This part joins the three 38 mm motor cubes of a toy rover. Two stand side by side, facing forward; the third faces them, centred between the two.

Datum: the middle of the third cube's face.

- Socket in the middle of each face; the pair's sockets are at 20.5 mm either side. Each is a cross of 9.2 mm span and 2.1 mm arms, 3 mm deep, narrowing to 8.8 mm span from 1.9 mm down.
- Round charging contact on each face, 10 mm across, its centre 12 mm from the socket's: 8.5 mm along the line through the pair's sockets and 8.5 mm across it. It stands 0.4 mm proud, with a pin in its middle 1.6 mm proud. Neither may be touched.
- Push button on each face: its near edge is 8 mm from the socket's centre, straight across that line, 0.15 mm proud, and must stay free to move.
- A child may hold the 250 g rover nose down by one cube: 51 mN·m of bending and up to 2 N of pull on that joint.
- Pushed together and pulled apart by hand, many times.
- 20,000 a year.

A flat plate with a peg for each cube is enough: two pegs on one side, one on the other. The plate is 2.6 mm thick and 12 mm wide, with 18 mm rounds at the pegs. Holding the rover by one cube bends the plate with at most 51 / (18 x 1.7² / 6) = 5.9 MPa, where a peg's well thins it to 1.7 mm; that is little for ABS.

Each peg stands on a pad 0.6 mm high and 13.4 mm across. The pad ends before the contact, which begins 7 mm from the centre, and lifts the plate 0.2 mm clear of it. The plate covers 1 mm of the button's edge, also without touching. The contact's pin passes outside the plate.

A solid peg would be either loose or too tight after moulding. So each is hollow and forms four fingers, rooted in a well 1.5 mm deep. That makes them 4.3 mm long, and the socket bends each by 0.125 mm. I expect about 19 N of hold, to be tested; the held rover asks 51 / 6.7 = 7.6 N, plus up to 2 N of direct pull. That is 9.6 N, and a peg that spans 9.0 mm where it grips can miss it by 2 N: the spans of peg and socket are each held to 0.05 mm, so its loosest finger bends only 0.05 mm and it holds about 7.5 N. So the peg spans 9.05 mm there. The loosest finger then bends 0.075 mm, for about 11 N of hold, and the tightest 0.175 mm, at about 1.4% of strain, which ABS bears.

The mould parts in the middle of the plate.

The model, in FreeCAD:

```python
"""Centre link."""

import FreeCAD as App
import Part
from FreeCAD import Vector
from math import atan2, cos, radians, sin, sqrt, tan

DRAFT = 0.6  # degrees, on the long faces along a mould's pull
SLIP = 0.1  # clearance of a peg's flanks
PLAY = 0.2  # clearance between mouldings
LEAD = 0.3  # lead-in chamfers
EDGE = 38
HALF = EDGE / 2
CROSS, CROSS_W = 9.2, 2.1
PEG_L = 2.8
GRIP_AT = 1.9
GRIP_MORE = 0.05  # added to a peg's span, so that its loosest finger still bends 0.075
PEG_BORE = 4
WELL_D = 11.2
WELL = 1.5
CUBE_GAP, LINK_D, LINK_T, LINK_PAD = 3, 18, 2.6, 0.6
LINK_WAIST, LINK_BLEND, LINK_PAD_D = 12, 2, 13.4
CUBE_Y = HALF + CUBE_GAP / 2
SLOPE = tan(radians(DRAFT))
OVER = App.Rotation(Vector(0, 1, 0), 180)


def cross(span, width, z):
    s, w = span / 2, width / 2
    points = [(s, -w), (s, w), (w, w), (w, s), (-w, s), (-w, w),
              (-s, w), (-s, -w), (-w, -w), (-w, -s), (w, -s), (w, -w)]
    return Part.makePolygon([Vector(x, y, z) for x, y in points + points[:1]])


def cross_peg(length, span, width, lead=LEAD):
    """A cross that stands on z = 0, with a lead-in at its tip."""
    sections = ((0, 0), (length - lead, (length - lead) * SLOPE), (length, lead))
    return Part.makeLoft([cross(span - 2 * less, width - 2 * less, z) for z, less in sections], True, True)


def peg_well():
    """The room round the fingers of a peg, under z = 0."""
    return Part.makeCone(WELL_D / 2 - WELL * SLOPE, WELL_D / 2, WELL, Vector(0, 0, -WELL))


def sprung_peg():
    """A cross with a hollow centre: four fingers that rise from the floor of their well to PEG_L above z = 0."""
    taper = 2 * (WELL + GRIP_AT) * SLOPE
    peg = cross_peg(WELL + PEG_L, CROSS - PLAY + GRIP_MORE + taper, CROSS_W - SLIP + taper)
    bore = Part.makeCone(PEG_BORE / 2, PEG_BORE / 2 + (WELL + PEG_L) * SLOPE, WELL + PEG_L)
    return peg.cut(bore).translated(Vector(0, 0, -WELL))


def link_outline(z):
    """Three discs in a row, joined by a waist with blended corners."""
    r, waist = LINK_D / 2, LINK_WAIST / 2
    # centre of a blend, seen from the centre of its disc
    rise = waist + LINK_BLEND
    run = sqrt((r + LINK_BLEND) ** 2 - rise ** 2)
    # where the blend meets the disc, and the middle of the blend
    tx, ty = run * r / (r + LINK_BLEND), rise * r / (r + LINK_BLEND)
    turn = atan2(run, rise) / 2
    mx, my = run - LINK_BLEND * sin(turn), rise - LINK_BLEND * cos(turn)

    edges = []
    # along one side and round the end, then back along the other side
    for s in (1, -1):
        def arc(*points):
            return Part.Arc(*[Vector(s * x, s * y, z) for x, y in points]).toShape()

        for x, middle, end in ((-CUBE_Y, (0, r), (tx, ty)),
                               (0, (CUBE_Y + r, 0), (CUBE_Y - tx, -ty))):
            far = x + CUBE_Y
            edges.append(arc((x + tx, ty), (x + mx, my), (x + run, waist)))
            edges.append(Part.LineSegment(Vector(s * (x + run), s * waist, z),
                                          Vector(s * (far - run), s * waist, z)).toShape())
            edges.append(arc((far - run, waist), (far - mx, my), (far - tx, ty)))
            edges.append(arc((far - tx, ty), middle, end))
    return Part.Wire(edges)


def make_centre_link():
    """Two pegs under it for the pair of cubes, one on top for the third. The origin is the middle of the plate, 1.9 mm under the third cube's face; x runs along the pair."""
    link = Part.Face(link_outline(-LINK_T / 2)).extrude(Vector(0, 0, LINK_T))
    rims = [e for e in link.Edges if abs(abs(e.CenterOfMass.z) - LINK_T / 2) < 1e-4]
    link = link.makeFillet(LEAD, rims)

    places = [App.Placement(Vector(0, 0, LINK_T / 2), App.Rotation())]
    places += [App.Placement(Vector(x, 0, -LINK_T / 2), OVER) for x in (-CUBE_Y, CUBE_Y)]
    pad = Part.makeCylinder(LINK_PAD_D / 2, LINK_PAD)
    well = peg_well().translated(Vector(0, 0, LINK_PAD))
    peg = sprung_peg().translated(Vector(0, 0, LINK_PAD))
    for place in places:
        matrix = place.toMatrix()
        link = link.fuse(pad.transformed(matrix))
        link = link.cut(well.transformed(matrix))
        link = link.fuse(peg.transformed(matrix).Solids)
    return link


result = make_centre_link()
Part.show(result)
```
